Design the link between shoulder and elbow of a six-axis robot that carries 35 kg. Datum: the shoulder axis, in the plane of the reducers' output faces. The elbow axis is parallel, 840 mm up, with its output face in the same plane.

- Shoulder reducer: 176 mm register, twelve M10 threads on a 150 mm circle, body 204 mm across.
- Elbow reducer: 124 mm register, twelve M8 threads on a 96 mm circle, body 148 mm across.
- Both bodies widen to flanges, 244 and 182 mm across, 44 mm from the datum plane.
- The twelve threads of each stand in three groups of four, 24 degrees apart within a group. The groups' middles lie 60, 180 and 300 degrees round from forward.

The shoulder's end stop is an M12 rubber-sleeved bolt, 48 mm across, 31 mm behind the shoulder axis and 176 mm up. It seats on the reducers' side, 46 mm from the datum plane. Two stops on the elbow, 28 mm across, run round its axis at 108 mm radius, and their ends are 45 mm from the datum plane. They must meet something solid just past the ends of travel, where the first stands 75 degrees below forward and the second 34 degrees below rearward. A 26 mm cable harness climbs the side away from the reducers.

Peak torque is 3,900 N m at the shoulder and 1,700 N m at the elbow. Expect coolant splash. We build 60 a year.

Stiffness at low mass asks for a closed box, and 60 a year suits a sand casting: A356 with cores, milled from both sides and painted.

The beam is 64 mm deep and about 187 mm wide at mid-length. With I ≈ 16.5 x 10⁶ mm⁴, the 3,900 N m peak gives about 23 MPa. The flat walls are 9 mm. The rear wall is 15 mm and thickens toward both heads, so that it feeds the heavy pads while the metal sets. Three 63 mm core openings are closed with cup plugs. The beam bows to the rear.

Each reducer sinks 42 mm into a cup with 2.5 mm round its body, so the arm's face stays 2 mm short of the flanges. Screws come from behind through floors of 11 and 12 mm, on washers.

Cast lugs beside the elbow meet its two stops. A raised pad takes the shoulder's buffer, and two pads on the back hold the harness clamps.

Coolant must stay out of the hollow. The four spare M6 holes, in the two long pads on the reducers' side, are therefore blind: pad and wall are 14 mm thick there, the thread is 8 mm deep, and the drill's point stops 3 mm short of the hollow. Three 8 mm clamping holes run through the heads' floors to the reducers' output faces, and are closed with pressed plugs after milling. The harness clamps' screws go in with thread sealant, as the front hole of each clamp reaches the hollow.

The model, in CadQuery:

```python
"""Upper arm. The shoulder axis is the y axis, x points forward and z up to the elbow. The brief's datum plane is y = -169, and the reducers lie on its +y side."""

import math
import cadquery as cq

ARM_LENGTH = 840
PITCH = {6: 1, 12: 1.75}
CLEARANCE = {8: 9, 10: 11}
LEAD_IN = 0.5
DRILL_POINT = 140
WASHERS = {8: (8.4, 16, 1.6), 10: (10.5, 20, 2)}  # ISO 7089
WAYS = {"+Y": ((1, 0, 0), (0, 0, 1)), "-Y": ((1, 0, 0), (0, 0, -1)), "-X": ((0, 1, 0), (0, 0, 1))}  # x direction and normal of the plane whose y axis looks that way


def point(axis, u, v, level):
    """A point at level along the axis; u, v are y, z across X, x, z across Y, and x, y across Z."""
    return cq.Vector(*{"X": (level, u, v), "Y": (u, level, v), "Z": (u, v, level)}[axis])


def points(axis, level, places):
    return [point(axis, u, v, level) for u, v in places]


def polar(radius, angle, centre=(0, 0)):
    return centre[0] + radius * math.cos(math.radians(angle)), centre[1] + radius * math.sin(math.radians(angle))


def circle_of(across, angles, centre=(0, 0)):
    return [polar(across / 2, a, centre) for a in angles]


def spaced(count, first=0):
    return [first + 360 * k / count for k in range(count)]


def corners(u0, u1, v0, v1, radius):
    """The wheels of a rounded rectangle."""
    return [(u1 - radius, v0 + radius, radius), (u1 - radius, v1 - radius, radius), (u0 + radius, v1 - radius, radius), (u0 + radius, v0 + radius, radius)]


def belt_arcs(wheels, inset=0):
    """Start, middle and end of each arc of a belt laid anticlockwise round wheels (u, v, radius)."""
    normals = [math.degrees(math.atan2(b[1] - a[1], b[0] - a[0]) - math.acos((a[2] - b[2]) / math.dist(a[:2], b[:2]))) for a, b in zip(wheels, wheels[1:] + wheels[:1])]
    arcs = []
    for (u, v, r), start, end in zip(wheels, normals[-1:] + normals, normals):
        sweep = (end - start) % 360
        arcs.append([polar(r - inset, start + sweep * k / 2, (u, v)) for k in range(3)])
    return arcs


def outline(axis, wheels, level, inset=0):
    if len(wheels) == 1:
        u, v, r = wheels[0]
        return cq.Wire.makeCircle(r - inset, point(axis, u, v, level), point(axis, 0, 0, 1))
    arcs = [points(axis, level, arc) for arc in belt_arcs(wheels, inset)]
    edges = []
    for a, b in zip(arcs, arcs[1:] + arcs[:1]):
        edges += [cq.Edge.makeThreePointArc(*a), cq.Edge.makeLine(a[2], b[0])]
    return cq.Wire.assembleEdges(edges)


def drafted(axis, wheels, levels):
    """Lofts an outline through levels (place along the axis, inset)."""
    return cq.Solid.makeLoft([outline(axis, wheels, *level) for level in levels], True)


def turned(way, top, places, section):
    """Tools revolved from a section of (radius, height above the mouth), with their mouths at top and open toward way."""
    x_dir, normal = WAYS[way]
    return cq.Workplane("XY").newObject([
        cq.Workplane(cq.Plane(mouth, x_dir, normal)).polyline(section).close().revolve(360, (0, 0, 0), (0, 1, 0)).val()
        for mouth in points(way[1], top, places)
    ])


def pocket(way, size, top, bottom, places):
    """Round and flat-bottomed."""
    r, depth = size / 2, abs(top - bottom)
    return turned(way, top, places, [(0, 0), (r, 0), (r, -depth), (0, -depth)])


def seat(way, size, top, bottom, places):
    """A fit, with a lead-in."""
    r, depth = size / 2, abs(top - bottom)
    return turned(way, top, places, [(0, 0), (r + LEAD_IN, 0), (r, -LEAD_IN), (r, -depth), (0, -depth)])


def point_length(size):
    return size / 2 / math.tan(math.radians(DRILL_POINT / 2))


def drill(way, size, top, bottom, places):
    r, depth = size / 2, abs(top - bottom)
    return turned(way, top, places, [(0, 0), (r, 0), (r, -depth), (0, -depth - point_length(size))])


def tap(way, size, top, bottom, places):
    """A threaded hole, with the drill that opens it."""
    r, depth = size / 2, abs(top - bottom)
    d, deep = round(size - PITCH[size] + 0.01, 1), depth + 2 * PITCH[size]
    return turned(way, top, places, [(0, 0), (r, 0), (r, -depth), (d / 2, -depth), (d / 2, -deep), (0, -deep - point_length(d))])


def broken(way, size, level, places):
    """The chamfer on holes that lie open to the hand."""
    r = size / 2
    return turned(way, level, places, [(r + LEAD_IN + 1, 1), (r - 1, 1), (r - 1, -1 - LEAD_IN)])


# reducers: body, carrier, carrier circle
SHOULDER_BODY, SHOULDER_CARRIER, SHOULDER_CARRIER_CIRCLE = 204, 176, 150
ELBOW_BODY, ELBOW_CARRIER, ELBOW_CARRIER_CIRCLE = 148, 124, 96
CASE_FACE = 62
CARRIER_ANGLES = [pillar + a for pillar in spaced(3, 60) for a in (-36, -12, 12, 36)]
STOCK = 3  # left on castings where they are machined
HOUSING_FACE, ARM_FACE, ARM_BACK = -107, -127, -191  # along y, at shoulder and elbow alike
CARRIER_FACE = HOUSING_FACE - CASE_FACE
ARM_PARTING, ARM_WALL, HEAD_RADII = (ARM_FACE + ARM_BACK) / 2, 9, (126, 93)
ARM_FRONT = [(34, 168), (-6, 270), (-24, 388), (-27, 506), (-9, 620), (20, 706)]
ARM_REAR = [(-134, 790), (-173, 695), (-202, 583), (-214, 471), (-210, 355), (-193, 230), (-164, 112)]
ARM_HEAD_ARCS = (200, 405), (-42, 150)  # where the flanks leave the two heads
ARM_ROOM = [(-66, 200, 70), (-104, 320, 79), (-118, 460, 81), (-103, 600, 78), (-80, 690, 62)]  # the rear wall thickens from 15 toward both heads, and feeds the pads
CORE_HOLES, CORE_PLUG = [(-100, 310), (-120, 460), (-105, 610)], 63
BUFFER_AT = (-31, 176)
BUFFER_SPARE = (-98, 178)
BUFFER_SEAT = ARM_FACE + 4
ARM_PADS, ARM_PAD_TOP = [[(-168, 344), (-174, 391)], [(-174, 543), (-163, 591)]], ARM_FACE + 5
EYE_HOLES, FLANK_LUG = [(-139, 28), (-106, 845)], (-160, -135, 750, 770)
CLAMPS, CLAMP_SEAT = [(-140, 225, -14), (-126, 700, 20)], ARM_BACK - 6  # x, z, lean
SHOULDER_CARRIER_SCREWS = circle_of(SHOULDER_CARRIER_CIRCLE, CARRIER_ANGLES)
ELBOW_CARRIER_SCREWS = circle_of(ELBOW_CARRIER_CIRCLE, CARRIER_ANGLES, (0, ARM_LENGTH))
CLAMP_SCREWS = [polar(side * 22, -lean, (x, z)) for x, z, lean in CLAMPS for side in (1, -1)]
ARM_COUNTERBORES = (22, 18)  # at the shoulder and at the elbow
SHOULDER_WASHER_SEAT = CARRIER_FACE - 13 + WASHERS[10][2]
ELBOW_WASHER_SEAT = CARRIER_FACE - 13.6 + WASHERS[8][2]
BUFFER_PAD_TOP, HEAD_DISH = BUFFER_SEAT + 1.5, ARM_BACK + 9
ARM_PINS = [(-20, 0), (20, 0), (0, ARM_LENGTH)]  # clamping holes, plugged after milling


def arm_outline(level, inset):
    heads = [points("Y", level, circle_of(2 * (r - inset), (a, (a + b) / 2, b), (0, z))) for r, z, (a, b) in zip(HEAD_RADII, (0, ARM_LENGTH), ARM_HEAD_ARCS)]
    edges = [cq.Edge.makeThreePointArc(*head) for head in heads]
    for flank, (leave, reach) in ((ARM_FRONT, (0, 1)), (ARM_REAR, (1, 0))):
        line = [heads[leave][2], *points("Y", level, flank), heads[reach][0]]
        inner = [p + (b - a).cross(cq.Vector(0, 1, 0)).normalized() * inset for a, p, b in zip(line, line[1:], line[2:])]
        ways = points("Y", 0, [polar(1, ARM_HEAD_ARCS[leave][1] + 90), polar(1, ARM_HEAD_ARCS[reach][0] + 90)])
        edges.append(cq.Edge.makeSpline([line[0], *inner, line[-1]], tangents=ways))
    return cq.Wire.assembleEdges(edges)


def arm_outside():
    back, face = [(0, 21), (2, 15), (6, 9.5), (12, 5), (21, 1.8)], [(10, 1), (5, 2.2), (1.5, 5), (0, 9)]  # from each face: depth, inset
    levels = [*((ARM_BACK + d, i) for d, i in back), (ARM_PARTING, 0), *((ARM_FACE - d, i) for d, i in face)]
    arm = cq.Workplane(obj=cq.Solid.makeLoft([arm_outline(*level) for level in levels], True))
    arm = arm.union(drafted("Y", [(*BUFFER_AT, 30), (*BUFFER_SPARE, 20)], [(ARM_FACE - 2, -2), (BUFFER_PAD_TOP, 2.5)]))
    for pad in ARM_PADS:
        arm = arm.union(drafted("Y", [(*p, 13) for p in pad], [(ARM_FACE - 2, -2), (ARM_PAD_TOP, 3)]))
    arm = arm.union(drafted("Y", [(4, 724, 11), (-45, 730, 12)], [(ARM_FACE - 2, -2), (ARM_FACE + 12, 4)]))
    arm = arm.union(drafted("Y", [(-58, 748, 13), (-80, 752, 13)], [(ARM_FACE - 2, -2), (ARM_FACE + 14, 5)]))
    for x, z, lean in CLAMPS:
        wheels = [(*polar(side * 20, -lean, (x, z)), 15) for side in (1, -1)]
        arm = arm.union(drafted("Y", wheels, [(CLAMP_SEAT - 2.5, 4.2), (CLAMP_SEAT + 1, 0.7), (ARM_BACK + 12, -1.5)]))
    for x, z in EYE_HOLES:
        arm = arm.union(drafted("Y", corners(x, x + 30, z - 19, z + 19, 7), [(ARM_PARTING - 17, 4), (ARM_PARTING - 13, 0.6), (ARM_PARTING, 0), (ARM_PARTING + 13, 0.6), (ARM_PARTING + 17, 4)]))
    arm = arm.union(drafted("Y", corners(*FLANK_LUG, 6), [(ARM_PARTING - 13, 4), (ARM_PARTING - 10, 0.6), (ARM_PARTING, 0), (ARM_PARTING + 10, 0.6), (ARM_PARTING + 13, 4)]))
    for z, radius in ((0, 58), (ARM_LENGTH, 34)):
        arm = arm.cut(drafted("Y", [(0, z, radius)], [(ARM_BACK - 1, -1), (HEAD_DISH - 2, 2), (HEAD_DISH, 5)]))
    return arm


def arm_room():
    """The hollow of the beam with its three core holes, and the two cups that the reducers sink into."""
    back, face = ARM_BACK + ARM_WALL + 24, ARM_FACE - ARM_WALL - 8
    sections = [outline("Z", [(x + half - 24, back, 24), (x + half - 8, face, 8), (x - half + 8, face, 8), (x - half + 24, back, 24)], z) for x, z, half in ARM_ROOM]
    room = cq.Workplane(obj=cq.Solid.makeLoft(sections))
    for place in CORE_HOLES:
        room = room.union(drafted("Y", [(*place, CORE_PLUG / 2 - 3.5)], [(ARM_BACK - 30, 1.2), (ARM_BACK + 12, -0.3)]))
    for body, z, relief in ((SHOULDER_BODY, 0, 58), (ELBOW_BODY, ARM_LENGTH, 35)):
        cup, floor = body / 2 + 2.5, CARRIER_FACE + STOCK
        room = room.union(
            cq.Workplane("XY", origin=(0, 0, z))
            .polyline([(0, CARRIER_FACE - 3), (relief - 3, CARRIER_FACE - 3), (relief, floor), (cup - 2, floor), (cup, floor + 2), (cup + 0.5, ARM_FACE), (cup - 0.5, ARM_FACE + 25), (0, ARM_FACE + 25)])
            .close()
            .revolve(360, (0, 0, 0), (0, 1, 0))
        )
    return room


arm = arm_outside().cut(arm_room())

# clamping holes and lifting eyes
arm = arm.cut(seat("-Y", 8, HEAD_DISH, CARRIER_FACE, ARM_PINS))
for x, z in EYE_HOLES:
    arm = arm.cut(tap("-X", 12, x - 8, x + 16, [(ARM_PARTING, z)]))

# reducer seats, buffers and pads
arm = (
    arm.cut(seat("+Y", SHOULDER_CARRIER, CARRIER_FACE + STOCK, CARRIER_FACE, [(0, 0)]))
    .cut(seat("+Y", ELBOW_CARRIER, CARRIER_FACE + STOCK, CARRIER_FACE, [(0, ARM_LENGTH)]))
    .cut(pocket("+Y", 54, BUFFER_SEAT + 12, BUFFER_SEAT, [BUFFER_AT]))
    .cut(pocket("+Y", 24, BUFFER_SEAT + 4, BUFFER_SEAT, [BUFFER_SPARE]))
    .cut(tap("+Y", 12, BUFFER_SEAT, BUFFER_SEAT - 22, [BUFFER_AT, BUFFER_SPARE]))
    .cut(tap("+Y", 6, ARM_PAD_TOP + 1, ARM_PAD_TOP - 8, ARM_PADS[0] + ARM_PADS[1]))  # blind, so that no coolant gets into the hollow
)

# carrier screws, counterbored for their washers
arm = (
    arm.cut(pocket("-Y", ARM_COUNTERBORES[0], SHOULDER_WASHER_SEAT - 13, SHOULDER_WASHER_SEAT, SHOULDER_CARRIER_SCREWS))
    .cut(drill("-Y", CLEARANCE[10], SHOULDER_WASHER_SEAT, CARRIER_FACE + 4, SHOULDER_CARRIER_SCREWS))
    .cut(pocket("-Y", ARM_COUNTERBORES[1], ELBOW_WASHER_SEAT - 12, ELBOW_WASHER_SEAT, ELBOW_CARRIER_SCREWS))
    .cut(drill("-Y", CLEARANCE[8], ELBOW_WASHER_SEAT, CARRIER_FACE + 4, ELBOW_CARRIER_SCREWS))
)

# core plugs and hose clamps
arm = (
    arm.cut(seat("-Y", CORE_PLUG, ARM_BACK, ARM_BACK + ARM_WALL + 2, CORE_HOLES))
    .cut(pocket("-Y", 72, CLAMP_SEAT - 3, CLAMP_SEAT, [clamp[:2] for clamp in CLAMPS]))
    .cut(tap("-Y", 6, CLAMP_SEAT, CLAMP_SEAT + ARM_WALL + 8 + 2 * PITCH[6] + 0.5, CLAMP_SCREWS))
)

# broken edges
arm = (
    arm.cut(broken("-Y", ARM_COUNTERBORES[0], ARM_BACK, SHOULDER_CARRIER_SCREWS))
    .cut(broken("-Y", ARM_COUNTERBORES[1], ARM_BACK, ELBOW_CARRIER_SCREWS))
    .cut(broken("+Y", 6, ARM_PAD_TOP, ARM_PADS[0] + ARM_PADS[1]))
    .cut(broken("+Y", 12, BUFFER_SEAT, [BUFFER_SPARE]))
    .cut(broken("+Y", 24, BUFFER_PAD_TOP, [BUFFER_SPARE]))
)

result = arm
```
